Seven reagent bottles and a waste can connect to a machine through this part, behind a window in its left side. Datum: window centre on the side sheet's inner face; x to the rear, y up. The window is 112 × 42. M4 screws come through the sheet at x = ±63, y = 0.

From outside come 8 liquid, 7 gas and 7 vent lines, all with flat-bottomed M6 fittings that need 8 mm of depth; their grips are up to 10.5 across. Inside, the liquid and gas lines go on through like fittings. The vents join and leave by an M10 × 1 elbow at the front end, which stands out 17. A relief valve, a bleed and a gauge line, with M6 fittings up to 12 across, also tap the joined vents from inside.

A tray's rim is at y = -28, a gasket at x = 76, the cabinet's front at x = -102. Solvents and acid, 80 kPa at most. 30 a year.

One bar replaces 22 separate bulkheads. Solvents and acid pass through it, so it is PTFE, milled from both faces.

Liquid, gas and vent ports lie in three rows, lowest to highest, on a 14 pitch. That leaves 3.5 between outside grips and 2 between the wider fittings inside, and all rows fit the window. Liquid and gas ports face each other, joined by 1.2 bores that hold little liquid.

The vents meet in a 9 mm gallery drilled 108 deep from the front end, where it is tapped M10 × 1. The bar is 30 thick so that the gallery passes between 8 mm ports on both faces with 2.5 of wall. At 138 × 50 it overlaps the window all round, takes the M4 threads beyond its ends, and stays 3 above the tray.

The model, in CadQuery:

```python
"""Port bar. The lines of the seven reagent bottles, which stand beside the cabinet, and of the waste can under the bench screw in here."""

import cadquery as cq

PITCH = {2: 0.4, 2.5: 0.45, 3: 0.5, 4: 0.7, 5: 0.8, 6: 1}
PORT_D, PORT_DEPTH, PORT_THREAD = 6, 8, 6.4
PORT_BAR = (138, 50, 30)
PORT_BAR_PITCH, PORT_BAR_SCREW_X, PORT_BAR_TAPPED, PORT_BAR_DRILLED, PORT_BAR_WAY_D = 14, 63, 10, 12, 1.2
BAR_LIQUID, BAR_GAS, BAR_VENT = ([((i - 3.5) * PORT_BAR_PITCH, row * PORT_BAR_PITCH) for i in range(count)] for row, count in ((-1, 8), (0, 7), (1, 7)))
VENT_GALLERY_AT, VENT_GALLERY_L = (-PORT_BAR[0] / 2, PORT_BAR_PITCH, PORT_BAR[2] / 2), 108
BAR_TAPS = BAR_VENT[2:5]  # inner ports on that gallery: relief valve, bleed, gauge
GALLERY_THREAD = 10
GALLERY_TAPPED = 9


def blind_threads(places, d, tapped, drilled, pitch=None):
    """Cutter for threaded holes; the depths run along the workplane's normal."""
    threads = places.circle(d / 2).extrude(tapped)
    cores = places.circle((d - (pitch or PITCH[d])) / 2).extrude(drilled)
    return threads.union(cores)


bottom = cq.Workplane("XY")
top = cq.Workplane("XY", origin=(0, 0, PORT_BAR[2]))
mouth = cq.Workplane("YZ", origin=VENT_GALLERY_AT)
through = BAR_LIQUID + BAR_GAS + BAR_TAPS

# Flat-bottomed M6 ports
top_ports = blind_threads(top.pushPoints(through), PORT_D, -PORT_THREAD, -PORT_DEPTH)
bottom_ports = blind_threads(bottom.pushPoints(BAR_LIQUID + BAR_GAS + BAR_VENT), PORT_D, PORT_THREAD, PORT_DEPTH)

ways = cq.Workplane("XY").pushPoints(through).circle(PORT_BAR_WAY_D / 2).extrude(PORT_BAR[2])
vent_ways = cq.Workplane("XY").pushPoints(BAR_VENT).circle(PORT_BAR_WAY_D / 2).extrude(VENT_GALLERY_AT[2])
gallery = blind_threads(mouth, GALLERY_THREAD, GALLERY_TAPPED, VENT_GALLERY_L, 1)
screws = blind_threads(
    cq.Workplane("XY").pushPoints([(-PORT_BAR_SCREW_X, 0), (PORT_BAR_SCREW_X, 0)]),
    4, PORT_BAR_TAPPED, PORT_BAR_DRILLED,
)

result = (
    cq.Workplane("XY")
    .box(*PORT_BAR, centered=(True, True, False))
    .cut(top_ports)
    .cut(bottom_ports)
    .cut(ways)
    .cut(vent_ways)
    .cut(gallery)
    .cut(screws)
)
```
